Needed 100,000 times a year, this frame joins two couplings, a shell and a contact board to a rotating ring inside a 55 mm toy robot ball, passing 0.6 N m at peak and an 80 N pull on either coupling, and it must come off again through a 0.4 mm seam. From the ball's centre, z up, the ring offers a face at z = −0.8, six 5.8 mm pockets at 60° steps, and 7.4 mm wide slots at 30°, 150°, 210° and 330° that end at 23.3 mm radius in a rim whose underside is at −2 and which rises to −0.3 behind each slot, over a width of 9 mm; roller dowels end at 21.5 mm radius, and the shells' inside is at 26. The frame turns about a fixed flange of 21.5 mm radius, which lies between z = 2.6 and 3.9. The coupling axes lean 45° toward ±y, with screw bosses at 15.9 along them, 11.8 to each side in x, the undersides of the couplings' own boards at 17.6, and shell flats at 19.3; the 0.8 mm contact board lies with its underside at z = 8.2, with a 5.9 mm middle hole and screws at x = ±8.6, and a 4 × 2 mm magnet must be centred with its lower face at 6.5.

Strength at the coupling screws and springy catches both suit PA6-GF30, moulded as one piece with walls of about 1.3 mm. A hoop sits on the rotating ring, with six keys 5.84 mm wide that wedge into the 5.8 mm pockets; they centre the frame and pass torque without play.

No driver reaches this joint, so four catches hold it. Each is 1 mm thick and 9.65 mm long and bends 0.5 mm: 1.5 × 1 × 0.5 / 9.65² = 0.8% strain. They hang from hoods in gaps of the hoop, with their outer faces bare behind the seam, where a thin blade can free them.

Four leaning ears take the coupling screws through square holes, which a straight-pull mould can form. Feet reach 0.04 mm past the shell's flats and clamp it. A 5.8 mm spindle centres the board and carries the magnet in its end. Ribs at 21.9 mm radius keep the dowels in, and a lip of 25.4 mm radius covers the seam.

CAD program (build123d, mm):

```python
"""Connecting ring."""

import math
from build123d import *

LOW = (Align.CENTER, Align.CENTER, Align.MIN)
DRAFT = 1
SLIP = 0.1
TIGHT = 0.04
LEAD_IN = 0.3
WALL = 1.3  # of the inner mouldings
BOARD_T = 0.8
SMALL_PILOT = 1.35
SMALL_CLEAR = 1.9
SMALL_BOSS = 3.6
BALL_R = 27.5
PORT_LEAN = 45
SHELL_PAD = 19.3  # flat behind each opening, from the centre
PORT_SCREW_AT = 11.8
PORT_BOSS_END = 15.9
PORT_BOARD_TOP = 18.4
PORT_BOARD_UNDER = PORT_BOARD_TOP - BOARD_T
ROLLERS = 6
ROLLER_D = 5
AXLE_STOP = 21.9
AXIAL_PLAY = 0.1
FLANGE_UNDER = ROLLER_D / 2 + AXIAL_PLAY
FLANGE_TOP = FLANGE_UNDER + WALL
CAGE_H = 4
CAGE_FLOOR = -0.8
CAGE_POCKET = 5.8
RIM_R = 24.8
SNAP_ANGLES = (30, 150, 210, 330)
SNAP_OUT, SNAP_T, SNAP_W, SNAP_SLIT, SNAP_ROOT = 23.25, 1, 7, 1.1, 7.6
SNAP_GRIP, SNAP_PLAY, SNAP_NOSE = 0.5, 0.05, 1.3
BAR_IN = SNAP_OUT + SNAP_PLAY
BARB_TOP = -CAGE_H / 2 - SNAP_PLAY
EAR_FROM, EAR_UNDER, EAR_W = 8.7, PORT_BOSS_END - WALL, 5.8
CHEEK_IN, CHEEK_OUT, CHEEK_Y, FOOT_W = 15.05, 16.55, 17.9, 5
HOOP_IN, HOOP_OUT, HOOP_LOW, HOOP_HIGH = 23.3, 24.5, 2.2, 4.8
DUST_LIP_R = 25.4  # closes the seam from behind
SPINE_W = 13
CONTACT_GAP = 3.5
WIPER_SCREW_AT = 8.6
TRACK_BOARD_TOP = FLANGE_TOP + BOARD_T
WIPER_BOARD_UNDER = TRACK_BOARD_TOP + CONTACT_GAP
SENSOR_H = 0.8
SENSOR_GAP = 1
ANGLE_MAGNET_D, ANGLE_MAGNET_L, SPINDLE_D = 4, 2, 5.8
SPINDLE_END = TRACK_BOARD_TOP + SENSOR_H + SENSOR_GAP


def lean(height, angle=DRAFT):
    """What a drafted wall gains over its height."""
    return height * math.tan(math.radians(angle))


def port_planes(up=1):
    """The two ports of the upper half, or of the lower (up = -1): z along the port's axis, x along its pair of screws."""
    return [Plane(Rot(0, 90 - 90 * up, 0) * Rot(0, 0, turn) * Rot(PORT_LEAN, 0, 0)) for turn in (0, 180)]


def slant(height, across):
    """(y, z) of a point at that height along an upper port's axis and that far across it, toward the pole."""
    sin, cos = math.sin(math.radians(PORT_LEAN)), math.cos(math.radians(PORT_LEAN))
    return height * sin - across * cos, height * cos + across * sin


def both_sides(points):
    """A closed outline from its right half."""
    return [*points, *[(-y, z) for y, z in reversed(points)]]


EAR_TOE, EAR_HEEL = slant(EAR_UNDER, -EAR_W / 2), slant(EAR_UNDER, EAR_W / 2)
EAR_BROW, EAR_CROWN = slant(PORT_BOARD_UNDER, -EAR_W / 2), slant(PORT_BOARD_UNDER, EAR_W / 2)
EAR_FACE = sum(EAR_BROW)  # y + z on the face that carries a port board
SPINE_UNDER = EAR_HEEL[1]
ROOF_EAVE = [(CHEEK_Y, HOOP_HIGH), (CHEEK_Y - 0.1, EAR_FACE - CHEEK_Y + 0.1)]
ROOF_ROOM = both_sides([*ROOF_EAVE, EAR_BROW, EAR_TOE, EAR_HEEL])


def shell_feet(up):
    """Four feet on the cheeks: they press on the flats behind the shell's openings."""
    rise, sole = SHELL_PAD - PORT_BOARD_UNDER, SHELL_PAD + 0.04
    corners = [slant(PORT_BOARD_UNDER - 0.3, -FOOT_W / 2 - rise - 0.5), slant(sole, -FOOT_W / 2), slant(sole, FOOT_W / 2 - LEAD_IN),
               slant(sole - LEAD_IN, FOOT_W / 2), slant(PORT_BOARD_UNDER - 0.3, FOOT_W / 2)]
    foot = [(y, up * z) for y, z in corners]
    with BuildPart() as feet:
        for side in (1, -1):
            add(drafted_slices([(side * y, z) for y, z in foot], CHEEK_IN + 0.15, CHEEK_OUT - 0.1, up * HOOP_HIGH, up * (SHELL_PAD - HOOP_HIGH)))
    return feet.part


def ear_hole():
    """A saddle for a port's boss, open toward the pole, and a square hole for its screw: both leave a mould that opens along the joint's axis."""
    width = SMALL_BOSS + 2 * SLIP
    with BuildPart() as hole:
        with BuildSketch(Plane.XY.offset(PORT_BOSS_END)):
            Circle(width / 2)
            Rectangle(width, EAR_W, align=(Align.CENTER, Align.MIN))
        extrude(amount=SHELL_PAD - PORT_BOSS_END, taper=-DRAFT)
        with Locations((0, 0, EAR_UNDER)):
            Box(SMALL_CLEAR, SMALL_CLEAR, WALL, align=LOW)
    return hole.part


def ear_places(up):
    return [plane.location * Pos(side * PORT_SCREW_AT, 0, 0) for plane in port_planes(up) for side in (1, -1)]


def drafted_slices(outline, x_from, x_to, base, height):
    """An outline in y and z, between x_from and x_to on each side of the middle; the cut faces lean in from base over height."""
    gain = lean(abs(height), DRAFT * 0.6)
    with BuildPart() as slices:
        with BuildSketch(Plane.XZ):
            Polygon((x_from, base), (x_to, base), (x_to - gain, base + height), (x_from + gain, base + height), align=None)
            mirror(about=Plane.YZ)
        extrude(amount=BALL_R, both=True)
        with BuildSketch(Plane.YZ):
            Polygon(*outline, align=None)
        extrude(amount=BALL_R, both=True, mode=Mode.INTERSECT)
    return slices.part


def roof_room():
    """The hollow under the connecting ring's ears and spine."""
    with BuildPart() as room:
        with BuildSketch(Plane.XZ):
            Polygon(*both_sides([(CHEEK_IN, HOOP_HIGH), (CHEEK_IN - lean(SPINE_UNDER - HOOP_HIGH), SPINE_UNDER)]), align=None)
        extrude(amount=BALL_R, both=True)
        with BuildSketch(Plane.YZ):
            Polygon(*ROOF_ROOM, align=None)
        extrude(amount=BALL_R, both=True, mode=Mode.INTERSECT)
    return room.part


def snap_front():
    """A catch seen from outside."""
    return both_sides([(SNAP_W / 2 + lean(z - BARB_TOP, DRAFT * 0.6), z) for z in (BARB_TOP - SNAP_NOSE, SNAP_ROOT + WALL)])


def snap_catch():
    """Along x. It leans in a little toward its root, for draft."""
    gain, top, barb = lean(SNAP_ROOT - BARB_TOP, DRAFT * 0.6), SNAP_ROOT + WALL, BAR_IN + SNAP_GRIP
    with BuildPart() as catch:
        with BuildSketch(Plane.XZ):
            back = SNAP_OUT - SNAP_T
            Polygon((back, BARB_TOP - SNAP_NOSE), (SNAP_OUT - SLIP, BARB_TOP - SNAP_NOSE), (barb, BARB_TOP - 0.2), (barb, BARB_TOP), (SNAP_OUT, BARB_TOP),
                    (SNAP_OUT - gain, top), (back - gain - 0.4, top), (back - gain - 0.4, SNAP_ROOT), (back - gain, SNAP_ROOT - 0.6), align=None)
        extrude(amount=SNAP_W, both=True)
        with BuildSketch(Plane.YZ):
            Polygon(*snap_front(), align=None)
        extrude(amount=BALL_R, mode=Mode.INTERSECT)
    return catch.part


def snap_bays(width, reach, x_from, z_from, z_to):
    """A drafted block about each catch, from the cheek out to reach."""
    with BuildPart() as bays:
        with BuildSketch(Plane.XY.offset(z_from)):
            with Locations(*[Rot(0, 0, angle) for angle in SNAP_ANGLES]):
                Rectangle(reach, width, align=(Align.MIN, Align.CENTER))
            Rectangle(2 * x_from, 2 * BALL_R, mode=Mode.SUBTRACT)
        extrude(amount=z_to - z_from, taper=DRAFT * 0.6)
    return bays.part


def snap_rooms():
    return snap_bays(SNAP_W + 2 * SNAP_SLIT + 0.3, BALL_R, CHEEK_OUT, CAGE_FLOOR, SNAP_ROOT)


spine_top, deck_top, board_top = SPINE_UNDER + WALL, HOOP_HIGH + WALL, WIPER_BOARD_UNDER + BOARD_T
outline = both_sides([*ROOF_EAVE, EAR_CROWN, (EAR_CROWN[0] - EAR_CROWN[1] + spine_top, spine_top)])
roofs, room = drafted_slices(outline, EAR_FROM, CHEEK_OUT, HOOP_HIGH, EAR_CROWN[1] - HOOP_HIGH), roof_room()
feet, hole, catch, bays = shell_feet(1), ear_hole(), snap_catch(), snap_rooms()
hoods = snap_bays(SNAP_W + 2 * (SNAP_SLIT + WALL), SNAP_OUT - 0.2, CHEEK_IN + 0.5, HOOP_HIGH, SNAP_ROOT + WALL)
gain, lip_top = lean(HOOP_HIGH - CAGE_FLOOR, DRAFT * 0.6), CAGE_FLOOR + WALL
# the keys wedge into the rotating ring's pockets: they centre this frame and pass the torque without play
with BuildPart() as keys:
    with BuildSketch(Plane.XY.offset(CAGE_FLOOR)):
        with PolarLocations(HOOP_OUT, ROLLERS):
            Rectangle(4, CAGE_POCKET + TIGHT)
        Circle(RIM_R, mode=Mode.INTERSECT)
        Circle(HOOP_IN + gain + LEAD_IN, mode=Mode.SUBTRACT)
    extrude(amount=-CAGE_H / 2 - CAGE_FLOOR, taper=DRAFT)
    chamfer(keys.edges().group_by(Axis.Z)[0].filter_by(GeomType.LINE), LEAD_IN)
with BuildPart() as ring:
    # the hoop, lower where the ports come near, with its dust lip, six keys and the six ribs behind the rollers' dowels
    with BuildSketch(Plane.XZ):
        Polygon((HOOP_IN + gain + LEAD_IN, CAGE_FLOOR), (DUST_LIP_R, CAGE_FLOOR), (DUST_LIP_R - 2 * lean(WALL), lip_top), (HOOP_OUT, lip_top),
                (HOOP_OUT - gain, HOOP_HIGH), (HOOP_IN, HOOP_HIGH), (HOOP_IN + gain, CAGE_FLOOR + LEAD_IN), align=None)
    revolve(axis=Axis.Z)
    with BuildSketch(Plane.XY.offset(HOOP_HIGH)):
        with PolarLocations(AXLE_STOP - gain, ROLLERS):
            Rectangle(HOOP_IN + 0.6 - AXLE_STOP, WALL, align=(Align.MIN, Align.CENTER))
    extrude(amount=CAGE_FLOOR - HOOP_HIGH, taper=DRAFT * 0.6)
    with BuildSketch(Plane.XZ):
        Polygon(*both_sides([(CHEEK_IN - lean(HOOP_HIGH - HOOP_LOW), HOOP_LOW), (CHEEK_IN, HOOP_HIGH)]), align=None)
    extrude(amount=BALL_R, both=True, mode=Mode.SUBTRACT)
    add(keys.part)

    # two decks
    with BuildSketch(Plane.XY.offset(HOOP_HIGH)):
        Circle(HOOP_OUT - gain)
        Rectangle(2 * CHEEK_IN, 2 * BALL_R, mode=Mode.SUBTRACT)
    extrude(amount=WALL)

    add(roofs)
    with Locations((0, 0, SPINE_UNDER)):
        Box(2 * CHEEK_IN, SPINE_W, WALL, align=LOW)
    add(room, mode=Mode.SUBTRACT)
    with BuildSketch(Plane.XY.offset(deck_top)):
        Rectangle(2 * HOOP_IN, WALL - 0.1)
    gussets = extrude(amount=spine_top - deck_top, taper=DRAFT, mode=Mode.PRIVATE)
    with BuildSketch(Plane.XZ):
        Polygon((CHEEK_OUT - 0.5, deck_top), (HOOP_IN - 0.5, deck_top), (CHEEK_OUT - 0.5, spine_top - 0.5), align=None)
        mirror(about=Plane.YZ)
    add(gussets & extrude(amount=WALL, both=True, mode=Mode.PRIVATE))
    add(feet)
    with Locations(*ear_places(1)):
        add(hole, mode=Mode.SUBTRACT)

    # each catch hangs from a hood, in a gap of the hoop
    add(hoods)
    add(bays, mode=Mode.SUBTRACT)
    with Locations(*[Rot(0, 0, angle) for angle in SNAP_ANGLES]):
        add(catch)

    # bosses for the wiper board
    with BuildSketch(Plane.XY.offset(SPINE_UNDER)):
        with PolarLocations(WIPER_SCREW_AT, 2):
            Circle(SMALL_BOSS / 2 + 0.1)
    extrude(amount=board_top - SPINE_UNDER, taper=DRAFT)
    with BuildSketch(Plane.XY.offset(board_top)):
        with PolarLocations(WIPER_SCREW_AT, 2):
            Circle(SMALL_PILOT / 2)
    extrude(amount=spine_top - board_top, taper=DRAFT * 0.6, mode=Mode.SUBTRACT)

    # the spindle centres the wiper board and carries the angle sensor's magnet in its end; it is cored from above
    tip, seat = SPINDLE_D / 2 - lean(board_top - SPINDLE_END, DRAFT * 0.6), ANGLE_MAGNET_D / 2 + 0.025
    seat_top = SPINDLE_END + ANGLE_MAGNET_L
    with BuildSketch(Plane.XZ):
        Polygon((0, seat_top), (seat, seat_top), (seat, SPINDLE_END + 0.2), (seat + 0.2, SPINDLE_END), (tip - LEAD_IN, SPINDLE_END), (tip, SPINDLE_END + LEAD_IN),
                (SPINDLE_D / 2 + lean(SPINE_UNDER - board_top, DRAFT * 0.6), SPINE_UNDER), (0, SPINE_UNDER), align=None)
    revolve(axis=Axis.Z)
    with BuildSketch(Plane.XY.offset(spine_top)):
        Circle(SPINDLE_D / 2 - WALL)
    extrude(amount=seat_top + WALL - spine_top, taper=DRAFT, mode=Mode.SUBTRACT)

result = ring.part
```
